A floor robot reads coloured cards with a sensor that looks down between two white lamps. Lamp light must reach the card but not go straight into the sensor.

Datum: underside of the robot's belly, z up, sensor on the centre.
- The belly is 2 mm thick, with a rectangular opening of 10.1 mm (x) by 16.1 mm (y).
- The circuit board's underside is at z = 6.5. Its two screws, at y = ±10.4, go into posts 4.2 mm wide that stand on the belly's inside.
- The sensor is up to 2.5 mm wide; the lamps are at y = ±5.3.
- The card lies about 9 mm under the belly.
- The sensor should see a patch no wider than 12 mm.
- No load, but the piece must not drop out or rattle.
- Put in from above, before the board. 30,000 a year.

The job is to keep two light paths apart, so the piece is a small black box with three chambers. ABS moulds well in thin walls and needs no paint to stay dark.

Walls about 1.1 mm thick part the sensor from the lamps and rise to z = 6.4, just 0.1 mm under the board. The lamp chambers are open below. The sensor's chamber has a floor 1 mm thick with a 2 mm hole, which narrows its view to about 9 mm on the card. Below that floor all three share one short skirt, which reaches 1 mm under the belly.

A flange 12.2 mm long in x and 1.3 mm thick rests on the belly's inside, about 1 mm beyond the opening at each end. The board above keeps it in, so it needs no screw or glue. But with plain walls it would have 0.1 mm of play in height and about 0.2 mm sideways, and could rattle. So four pointed pips stand on top of its side walls, at x = ±4.35 and y = ±6, each 0.3 mm high and 0.5 mm wide at its foot: the board crushes them by 0.2 mm as it is screwed down, and so holds the piece still. Their tips are then 0.33 mm across, and at ABS's yield strength of about 40 MPa all four press with some 14 N. Even if creep leaves only a tenth of that, friction of 0.2 holds 0.28 N, about 50 times the weight of this 0.55 g piece.

All chambers open straight up or down, and a two-plate mould without slides makes them. The skirt does not reach the card, so some room light still gets in; the electronics must subtract it.

The part in CadQuery (millimetres):

```python
"""Light shield. A lamp's chamber on each side of the sensor's. Through its aperture the sensor sees a 9 mm spot, all of which both lamps light; the belly is z = 0."""

import math
import cadquery as cq

WALL = 2
RIB = 1.3
DRAFT = 0.7
BELLY_Z = -10
READER_Z = -3.5
SHIELD_SIZE, SHIELD_WALL, SHIELD_LIP, SENSOR_ROOM, APERTURE_D = (9.8, 15.8), 1.1, 1, 2.9, 2
PIP_X, PIP_Y, PIP_D, PIP_H = 4.35, 6, 0.5, 0.3  # the board crushes the pips by 0.2 and so holds the shield still


def tan(degrees):
    return math.tan(math.radians(degrees))


def peg(x, y, d, root, tip):
    """A round boss or core pin, d across at its tip and drafted toward its root."""
    way = 1 if tip > root else -1
    height = abs(tip - root)
    return cq.Workplane(
        obj=cq.Solid.makeCone(d / 2 + height * tan(DRAFT), d / 2, height, cq.Vector(x, y, root), cq.Vector(0, 0, way))
    )


def blade(x0, x1, y0, y1, root, tip):
    """A rib or a blade of steel, of this size at its tip and drafted toward its root."""
    grow = 2 * abs(tip - root) * tan(DRAFT)
    length, width = abs(x1 - x0), abs(y1 - y0)
    return (
        cq.Workplane("XY", origin=((x0 + x1) / 2, (y0 + y1) / 2, root))
        .rect(length + grow, width + grow)
        .workplane(offset=tip - root)
        .rect(length, width)
        .loft(ruled=True)
    )


(length, width), top = SHIELD_SIZE, READER_Z - BELLY_Z - 0.1
x, y = length / 2 - SHIELD_WALL - 0.05, width / 2 - SHIELD_WALL - 0.05

flange = cq.Workplane("XY", origin=(0, 0, WALL)).rect(length + 2.4, width - 2).extrude(RIB).edges("|Z").fillet(1)
lamp_room = blade(-x, x, SENSOR_ROOM / 2 + SHIELD_WALL, y, top, WALL)

# crush pips on the side walls, drawn as moulded
pip = cq.Solid.makeCone(PIP_D / 2, 0, PIP_H)
pips = (
    cq.Workplane("XY", origin=(0, 0, top))
    .rarray(2 * PIP_X, 2 * PIP_Y, 2, 2)
    .eachpoint(lambda loc: pip.moved(loc), True)
)

result = (
    blade(-length / 2, length / 2, -width / 2, width / 2, WALL, -SHIELD_LIP)
    .union(blade(-length / 2, length / 2, -width / 2, width / 2, WALL, top))
    .union(flange)
    .cut(blade(-x, x, -y, y, -SHIELD_LIP, WALL))
    .cut(lamp_room)
    .cut(lamp_room.mirror("XZ"))
    .cut(blade(-x, x, -SENSOR_ROOM / 2, SENSOR_ROOM / 2, top, WALL + 1))
    .cut(peg(0, 0, APERTURE_D, WALL + 1, WALL))
    .union(pips)
)
```
